The toy robot's helmet has a silver visor that a child swings from the top of the head down over the eyes, through 65°. It must stay wherever it is left.

Take the ear axis, running across the head, as datum. The head's crown is 38.2 mm from it, and the head's flat sides are at ±31.5 mm. On each side an ear's 8.1 mm stem enters the head. Beside the stem is a fixed key, 30° wide, pointing up and reaching 6.2 mm from the axis; use it to end the swing. A foam washer, 16.5 mm inside and 20.5 mm outside, is squeezed to 1.35 mm between your part and an ear disc 27 mm across. The disc's inner face is at ±34.75 mm.

Keep within 48 mm of the axis. We make 100,000 a year.

A thin shell with a cheek at each ear does the job. It is ABS, injection moulded and sprayed silver, with walls of 1.6 mm. Only the rims round the ears are much thicker, 2.3 to 2.7 mm, and they set the cooling time.

The shell's inside is 40.2 mm from the axis at the middle, so it passes the crown with 2 mm to spare. A band raised 0.4 mm runs over the top. The cheeks stand about 0.3 mm off the head's flats, and their outer faces at ±33.4 mm give the foam exactly its 1.35 mm.

Each cheek turns on the ear's stem in an 8.3 mm hole. A slot of 95° runs beside the hole: the 30° key plus 65° of swing. The stops therefore need no extra piece. A rim 33 mm across surrounds the ear disc and hides the foam.

The shell draws upward. The rims and holes face sideways, so a slide on each side is unavoidable here.

The model, in CadQuery:

```python
"""Visor."""

import math
import cadquery as cq

LEFT, RIGHT = 1, -1
RIB_DRAFT = 0.6
GAP = 0.1
PLAY = 0.2
VISOR_TURN = 65
VISOR_PROFILE = [(0, 41.8), (12, 40.2), (23.5, 35), (30, 27.5), (33.4, 18.5)]  # (x, radius)
VISOR_EDGE = [(11.5, 24.5, 3), (17, 16.5, 3), (26, 13.4, 12), (31, 10), (40, 10.4)]
VISOR_WALL, VISOR_CHEEK, VISOR_BAND_X, VISOR_BAND_RISE = 1.6, (31.8, 33.4), 22, 0.4
EAR_RIM_D = 33
EAR_RIM_X = 37.5
EAR_D = 27
EAR_STEM_D = 8
EAR_KEY_R = 6.2
EAR_KEY_HALF = 15


def both_sides(half):
    """A closed outline from its right half."""
    return [*half, *[(-x, y) for x, y in reversed(half) if x]]


def moved_out(points, grow):
    """The corners of a closed counterclockwise outline whose sides are moved outward by grow."""
    spots = [cq.Vector(x, y) for x, y in points]
    corners = []
    for k, b in enumerate(spots):
        u, v = (b - spots[k - 1]).normalized(), (spots[(k + 1) % len(spots)] - b).normalized()
        corner = b + cq.Vector(u.y + v.y, -u.x - v.x) * (grow / (1 + u.dot(v)))
        corners.append((corner.x, corner.y))
    return corners


def rod_x(d, x0, x1):
    return cq.Workplane("YZ", origin=(x0, 0, 0)).circle(d / 2).extrude(x1 - x0)


def sector_x(r, start, sweep, x0, x1):
    """Part of a disc about x, from the angle start."""
    a, b, c = [
        (r * math.cos(math.radians(angle)), r * math.sin(math.radians(angle)))
        for angle in (start, start + sweep / 2, start + sweep)
    ]
    return (
        cq.Workplane("YZ", origin=(x0, 0, 0))
        .lineTo(*a)
        .threePointArc(b, c)
        .close()
        .extrude(x1 - x0)
    )


def visor_skin(inset=0.0):
    """About the ear axis x, with z up."""
    points = [*both_sides(VISOR_PROFILE[::-1]), (-VISOR_CHEEK[1], 0), (VISOR_CHEEK[1], 0)]
    curve = moved_out(points, -inset)[: 2 * len(VISOR_PROFILE) - 1]
    return (
        cq.Workplane("XZ")
        .moveTo(*curve[0])
        .spline(curve[1:], includeCurrent=True)
        .lineTo(curve[-1][0], 0)
        .lineTo(curve[0][0], 0)
        .close()
        .revolve(360, (0, 0, 0), (1, 0, 0))
    )


def below_visor():
    edge = [(x, z) for x, z, *_ in VISOR_EDGE]
    body = (
        cq.Workplane("XZ", origin=(0, 100, 0))
        .polyline(both_sides([*edge, (100, edge[-1][1]), (100, -100)]))
        .close()
        .extrude(200)
    )
    for x, _, *r in VISOR_EDGE:
        if r:
            body = body.edges("|Y").filter(lambda e: abs(abs(e.Center().x) - x) < 0.01).fillet(r[0])
    return body


def between_cheeks():
    z0 = -EAR_RIM_D / 2 - 2
    return (
        cq.Workplane("XY", origin=(0, 0, z0))
        .rect(2 * VISOR_CHEEK[0] + 0.4, 100)
        .extrude(45 - z0, taper=RIB_DRAFT)
    )


inner, outer = VISOR_CHEEK

# raised middle band
band = visor_skin(-VISOR_BAND_RISE).intersect(
    cq.Workplane("XY").box(2 * VISOR_BAND_X, 100, 50, centered=(True, True, False))
)
visor = visor_skin().union(band).cut(below_visor())

# cheeks with the rims round the ears
rim = (
    cq.Workplane("XZ")
    .polyline([
        (0, inner - 1),
        (EAR_RIM_D / 2, inner - 1),
        (EAR_RIM_D / 2 - 0.3, EAR_RIM_X),
        (EAR_D / 2 + 0.4, EAR_RIM_X),
        (EAR_D / 2 + PLAY, outer),
        (0, outer),
    ])
    .close()
    .revolve(360, (0, 0, 0), (0, 1, 0))
    .faces(">Z")
    .edges(cq.selectors.RadiusNthSelector(-1))
    .fillet(1.2)
)
for way in (LEFT, RIGHT):
    visor = visor.union(rim.rotate((0, 0, 0), (0, 1, 0), way * 90))

visor = visor.cut(
    visor_skin(VISOR_WALL).union(rod_x(EAR_RIM_D + 0.6, -40, 40)).intersect(between_cheeks())
)
visor = visor.cut(rod_x(EAR_STEM_D + PLAY + GAP, -40, 40))
visor = visor.cut(
    sector_x(EAR_KEY_R + PLAY, 90 - EAR_KEY_HALF - VISOR_TURN, 2 * EAR_KEY_HALF + VISOR_TURN, -40, 40)
)

result = visor
```
